This is the backbone of a small flapping head: it keeps a wing hinge, a crank and two gear shafts in line. Positions are x, y from the middle of the hinge, y toward the motor.

- Hinge fork, below: 2 mm dowels at (±8.5, 30.5), M2 screws from above at (0, 27) and (0, 34).
- Crank housing, above: 10 mm spigot at (0, 55), M2 screws at (±8, 55).
- Gear shaft: a flanged bearing, 6 mm outside, at (0, 79), pressed in from above.
- Motor plate, above: its foot ends at y = 114, with 2 mm dowels at (±6.5, 107.5) and M2.5 screws from below at (0, 104.2) and (0, 110.8).
- Motor: axis at (0, 94). Its screws at (±8.5, 94) must be reached from below.
- Two rods, equally far above and below this part's underside, where the hinge's axis lies, together push hinge and crank apart with 18 N, up to 30 times a second.
- It rides on a light arm: keep it light.
- Two a year.

Since the rods push evenly above and below, the load runs along the plate, only 1 mm off its middle, and a flat strip is enough. It is 25 mm wide, 91 mm long and 2 mm thick. At the crank, holes leave 11 mm of width, and the stress is 18 / (11 × 2) = 0.8 MPa of tension and 18 × 1 / (11 × 2² / 6) = 2.5 MPa of bending.

Thickness follows from the threads instead: 2 mm gives the housing's M2 screws five turns. 7075 keeps those small threads strong.

The outline and plain holes are laser-cut. A laser's edge is too rough to set gear centres, so the bearing seat, the crank's spigot hole and all the dowel holes are reamed in one set-up. Holes of 3.4 mm let a driver reach the motor's screws, and an 8.4 mm hole lies on the motor's axis. Both of the strip's edges run straight, at x = ±12.5, and the part weighs 11.5 g. A tab on one side, 21 mm wide and out to x = 40, would add 3.2 g, and nothing would be fastened to it.

The part in build123d (millimetres):

```python
"""Chassis."""

from build123d import *

CLEAR = {2: 2.2, 2.5: 2.7, 3: 3.4, 4: 4.5, 6: 6.6, 8: 9, 12: 13}  # clearance holes by thread
PRESS = 0.02  # play of the dowels here: they are pressed into fork and motor plate, and slide into this part
SEAT = 0.01  # interference under the outer ring of a flanged ball bearing: reamed K7
LEAD_IN = 0.3  # chamfer on small fits
CRANK_Y = 55
MODULE = 0.5
PINION_Z, LAY_WHEEL_Z, LAY_GEAR_Z, CRANK_WHEEL_Z = 12, 48, 32, 64  # numbers of teeth: 8 to 1
LAY_Y = CRANK_Y + MODULE * (LAY_GEAR_Z + CRANK_WHEEL_Z) / 2
MOTOR_Y = LAY_Y + MODULE * (PINION_Z + LAY_WHEEL_Z) / 2
FRAME_W = 25
FRAME_T = 2
CHASSIS_Y = (23, 114)
DRIVER_HOLE, PINION_HOLE = 3.4, 8.4  # under the motor's screws, so that it is changed with the head whole, and under the pinion
FORK_SCREWS = [(0, 27), (0, 34)]  # M2
FORK_DOWELS = [(-8.5, 30.5), (8.5, 30.5)]  # they set the hinge's axis along x
BOSS_SCREWS, DOWELS, DOWEL_D = [(0, 10.2), (0, 16.8)], [(-6.5, 13.5), (6.5, 13.5)], 2  # dowels m6, in holes of 2.02
MOTOR_SCREWS = [(-8.5, 0), (8.5, 0)]  # M2
LAY_BEARING = (3, 6, 2.5)
HOUSING_SPIGOT = 10
HOUSING_SCREWS = [(-8, 0), (8, 0)]  # M2


def reamed(d, depth=None):
    """A reamed hole with its lead-in, at the current locations."""
    CounterSinkHole(d / 2, d / 2 + LEAD_IN, depth, 90)


CHASSIS_SEATS = {HOUSING_SPIGOT: [(0, CRANK_Y)], LAY_BEARING[1] - SEAT: [(0, LAY_Y)], DOWEL_D + PRESS: [*[(x, MOTOR_Y + y) for x, y in DOWELS], *FORK_DOWELS]}  # reamed
CHASSIS_THREADS = [(x, CRANK_Y + y) for x, y in HOUSING_SCREWS]  # M2
CHASSIS_HOLES = {CLEAR[2]: FORK_SCREWS, CLEAR[2.5]: [(x, MOTOR_Y + y) for x, y in BOSS_SCREWS], DRIVER_HOLE: [(x, MOTOR_Y + y) for x, y in MOTOR_SCREWS], PINION_HOLE: [(0, MOTOR_Y)]}

with BuildPart() as chassis:
    with BuildSketch() as outline:
        with Locations((0, sum(CHASSIS_Y) / 2)):
            Rectangle(FRAME_W, CHASSIS_Y[1] - CHASSIS_Y[0])
        fillet(outline.vertices(), 1)
    extrude(amount=FRAME_T)
    for d, places in {**CHASSIS_HOLES, 2: CHASSIS_THREADS}.items():
        with Locations(*places):
            Hole(d / 2)
    for d, places in CHASSIS_SEATS.items():
        with Locations(*[(x, y, FRAME_T) for x, y in places]):
            reamed(d)

result = chassis.part
```
